This hand lever works a strap tensioner. Positions are from the feed shaft's axis with the lever at home. It swings 90° on 14 and 10 mm journals, in a space 19 mm wide, round a ratchet 36 mm across and 9.6 mm wide. At the end of the swing its front edge meets a stop on the head, which slopes from 18.3 mm in front and 6.6 mm up to 23.4 mm in front and 9.3 mm up. It carries a drive pawl, also 9.6 mm wide, on a 6 mm pin 22 mm behind and 16 mm up. The pawl's spring sits round this pin, and one leg bears on the lever 31.8 mm behind and 11.7 mm up. Up to 53 N·m, friction included, is needed from 200 N of hand force, and the hand may reach up to 340 mm behind the shaft. A bought ball knob has an M12 hole, 18 mm deep, with its centre 25 mm from its face. Near home the lever must push out two holding pawls, pinned 20 mm in front and 14 mm below, then press on the head's bridge, whose rear face is 7 mm behind and about 20 to 25 mm below. The head then lifts, turning about a point 10 mm behind and 26 mm above the shaft. After 5.5° the lever must land on a seat 39 mm behind and 2.7 mm above the shaft's old place. The seat is on the post of a hand grip, whose top is 13.5 mm above that place, and fingers need room between grip and lever. 3,000 a year.

For 53 N·m from 200 N the hand must be at least 265 mm out. I put the knob's centre at 289 mm, which brings the force to about 185 N.

The lower end is a fork 18 mm wide with a 10 mm slit for ratchet and drive pawl, which leaves cheeks of 4 mm. Each cheek's rim steps from 12.5 to 18.4 mm radius. At home this step points at the holding pawls' pin and pushes both pawls out. A heel below meets the bridge, and a knuckle of 2.5 mm radius on the back lands on the seat, which becomes the fulcrum for the rest of the lift.

The arm tapers toward the knob and rises 9.5°. It ends in a 19 mm collar and a 16 mm long M12 stud. The stud's 9.5 mm relief sees 200 x 25 = 5 N·m, or about 60 MPa.

I cast it by the lost-wax process in 42CrMo4 and temper it to 40 HRC for the cam. The slit is open to a disc cutter, both eyes are ground, and the rest is powder coated, with the stud and the drive pawl's pin hole masked.

The part in FreeCAD (millimetres):

```python
"""Lever."""

import FreeCAD as App
import Part
from FreeCAD import Vector
from math import acos, atan2, cos, degrees, radians, sin, tan

HOLD_PIN, DRIVE_PIN = Vector(-20, -14, 0), Vector(22, 16, 0)
EDGE_R = 1.5
BLEND_R = 0.8
BRIDGE_X = 7
JOURNAL_D = 14
FAR_D = 10
PIN_HOLE = 5.99
LEVER_Y, FORK_W, FORK_GAP = 29, 18, 10
EYE_R, CAM_R, HEEL_Z = 12.5, 18.4, -23.5  # the step from eye to cam lifts the holding pawls
CAM_FACE = degrees(atan2(HOLD_PIN.y, HOLD_PIN.x))  # with the lever home, the step points at their pin
KNUCKLE, KNUCKLE_R = Vector(40.5, 8, 0), 2.5  # the lever's fulcrum on the grip's post; it keeps finger room over the grip
SLOT_END = Vector(26, 41, 0)
FORK_FRONT = Vector(3, 11.5, 0), Vector(12, 28.5, 0)  # the edge that meets the stop
ARM_END, ARM_ANGLE, ARM_L = Vector(251.5, 80, 0), 9.5, 215
ARM_ROOT, ARM_TIP, ARM_DRAFT = (9.3, 9.5), (6.5, 6), 8  # half width at the top, half height
NECK_D, NECK_L, COLLAR_D, COLLAR_L = 17, 7, 19, 3
KNOB_THREAD = 12
STUD_L = 16
STUD_LEAD = 1.2
RELIEF_D = 9.5
RELIEF_L = 3.15
PAWL_SPRING = dict(wire=0.6, radius=3.6, pitch=0.7, start=15, coil=1120, legs=(10, 8))
DRIVE_SPRING_TURN = 30


def rotated(v, angle):
    """A vector of the side view, turned anticlockwise by degrees."""
    c, s = cos(radians(angle)), sin(radians(angle))
    return Vector(v.x * c - v.y * s, v.x * s + v.y * c, 0)


def circle(centre, radius=0):
    return centre.x, centre.y, radius


def turned(angle, *circles):
    return [circle(rotated(Vector(x, z, 0), angle), radius) for x, z, radius in circles]


def tangent(a, b):
    """Ends of the straight run from circle a to circle b."""
    start, end = Vector(a[0], a[1], 0), Vector(b[0], b[1], 0)
    way = end - start
    out = rotated(way, -degrees(acos((a[2] - b[2]) / way.Length))).normalize()
    return start + out * a[2], end + out * b[2]


def outline(*circles):
    """A belt laid anticlockwise round circles in the side view; a negative radius is a hollow, 0 a corner."""
    runs = [tangent(a, b) for a, b in zip(circles, circles[1:] + circles[:1])]
    rim = []
    for (start, end), (following, _) in zip(runs, runs[1:] + runs[:1]):
        rim.append(Part.LineSegment(start, end).toShape())
        chord = following - end
        if chord.Length > 1e-6:
            # the arc leaves the run tangentially
            lean = (end - start).normalize() + chord * (1 / chord.Length)
            middle = end + lean * (chord.Length / lean.Length ** 2)
            rim.append(Part.Arc(end, middle, following).toShape())
    return Part.Wire(rim)


def plate(circles, near, far):
    """A side view drawn out from y = near to far."""
    face = Part.Face(outline(*circles))
    face.rotate(Vector(0, 0, 0), Vector(1, 0, 0), 90)
    face.translate(Vector(0, near, 0))
    return face.extrude(Vector(0, far - near, 0))


def bore(at, d, near, far):
    return Part.makeCylinder(d / 2, far - near, Vector(at.x, near, at.y), Vector(0, 1, 0))


def leg(spring, end, along=0):
    """A point on the bearing side of a torsion spring's first (0) or last (1) leg, from the coil's centre."""
    angle = spring["start"] + end * spring["coil"]
    return rotated(Vector(spring["radius"] + spring["wire"] / 2, along if end else -along, 0), angle)


def on_arm(back, up):
    """A point of the side view, measured back from the collar's face and up from the arm's axis."""
    return ARM_END + rotated(Vector(-back, up, 0), ARM_ANGLE)


def under_top(back, radius=0):
    """A circle that touches the arm's top face from below."""
    root, tip = on_arm(ARM_L, ARM_ROOT[1]), on_arm(NECK_L, ARM_TIP[1])
    way = (root - tip).normalize()
    return circle(tip + way * (back - NECK_L) + rotated(way, 90) * radius, radius)


FORK_Y = LEVER_Y - FORK_W / 2, LEVER_Y + FORK_W / 2
GAP_Y = LEVER_Y - FORK_GAP / 2, LEVER_Y + FORK_GAP / 2
SLOT_FLOOR = DRIVE_PIN + rotated(leg(PAWL_SPRING, 0, PAWL_SPRING["legs"][0]), DRIVE_SPRING_TURN)  # the spring bears here
# x across the arm, y up, z out along its axis
ARM = App.Placement(
    Vector(ARM_END.x, LEVER_Y, ARM_END.y),
    App.Rotation(
        Vector(0, 1, 0),
        Vector(-sin(radians(ARM_ANGLE)), 0, cos(radians(ARM_ANGLE))),
        Vector(cos(radians(ARM_ANGLE)), 0, sin(radians(ARM_ANGLE))),
        "ZXY",
    ),
)


def lever_casting():
    """About the shaft's axis."""
    sections = []
    for back, (half, high) in ((ARM_L, ARM_ROOT), (NECK_L - 1, ARM_TIP)):
        top, foot = high + 1, half - 36 * tan(radians(ARM_DRAFT))
        corners = [(-half, top), (-foot, top - 36), (foot, top - 36), (half, top), (-half, top)]
        sections.append(Part.makePolygon([ARM.multVec(Vector(x, y, -back)) for x, y in corners]))
    throat = circle(on_arm(175, -68.5), -60)
    arm = Part.makeLoft(sections, True, True).common(
        plate([circle(on_arm(NECK_L - 1, -ARM_TIP[1])), under_top(NECK_L - 1), under_top(196), (38, 40, 0), (38, 17, 0), throat], *FORK_Y)
    )
    flanks = sorted(arm.Faces, key=lambda f: f.CenterOfMass.y)
    arm = arm.makeFillet(EDGE_R, [e for e in flanks[0].Edges + flanks[-1].Edges if e.Length > 30])

    inner, outer = FORK_FRONT
    along = (outer - inner).normalize()
    out = rotated(along, 90)
    eye, back = (0, 0, EYE_R), (11, -19, 3)
    knuckle = (35, 3.5, -2), circle(KNUCKLE, KNUCKLE_R), (42, 13, -2)
    lever = plate([eye, (5, -16.5, -3), back, *knuckle, (34, 22, 10), (68, 30.5, -24), under_top(189, 1.7), under_top(202, 40),
                   circle(outer - along * 3.5 - out * 6, 6), circle(inner + along * 7 + out * 6, -6)], *FORK_Y)
    lever = lever.makeFillet(EDGE_R, min(lever.Faces, key=lambda f: f.CenterOfMass.y).Edges)
    lever = lever.makeFillet(EDGE_R, max(lever.Faces, key=lambda f: f.CenterOfMass.y).Edges)
    # cam and heel, with square edges
    step = turned(CAM_FACE, (EYE_R + BLEND_R, -BLEND_R, -BLEND_R), (CAM_R - 1.3, 1.3, 1.3))
    cam = plate([eye, *step, (0, 0, CAM_R), (BRIDGE_X - 1, -18.5, -1), (BRIDGE_X + 1.5, HEEL_Z + 1.5, 1.5), back], *FORK_Y)
    neck = Part.makeCylinder(NECK_D / 2, NECK_L - COLLAR_L, Vector(0, 0, -NECK_L))
    neck.Placement = ARM
    collar = Part.makeCylinder(COLLAR_D / 2, COLLAR_L, Vector(0, 0, -COLLAR_L))
    collar = collar.makeFillet(BLEND_R, [e for e in collar.Edges if isinstance(e.Curve, Part.Circle)])
    collar.Placement = ARM
    arm = arm.fuse(neck).fuse(collar)
    # where the arm's flank runs into the neck
    flank_end = ARM.multVec(Vector(ARM_TIP[0], 0, -NECK_L))
    arm = arm.makeFillet(BLEND_R, [min(arm.Edges, key=lambda e: e.CenterOfMass.distanceToPoint(flank_end))])
    return lever.fuse(cam).fuse(arm)


r = KNOB_THREAD / 2
profile = [(0, 0), (STUD_L, 0), (STUD_L, r - STUD_LEAD), (STUD_L - STUD_LEAD, r), (RELIEF_L, r), (RELIEF_L, RELIEF_D / 2), (0, RELIEF_D / 2), (0, 0)]
stud = Part.Face(Part.makePolygon([Vector(0, y, z) for z, y in profile]))  # for the knob
stud = stud.revolve(Vector(0, 0, 0), Vector(0, 0, 1), 360)
stud.Placement = ARM
floor = SLOT_FLOOR - SLOT_END  # of the slit for ratchet and drive pawl
slit = plate([circle(SLOT_END - floor * 0.2), (-20, SLOT_END.y, 0), (-20, -30, 0), circle(SLOT_END + floor * 2.2)], *GAP_Y)

result = (
    lever_casting()
    .fuse(stud)
    .cut(slit)
    .cut(bore(Vector(0, 0, 0), JOURNAL_D, FORK_Y[0], LEVER_Y))
    .cut(bore(Vector(0, 0, 0), FAR_D, LEVER_Y, FORK_Y[1]))
    .cut(bore(DRIVE_PIN, PIN_HOLE, *FORK_Y))
    .removeSplitter()
)
Part.show(result)
```
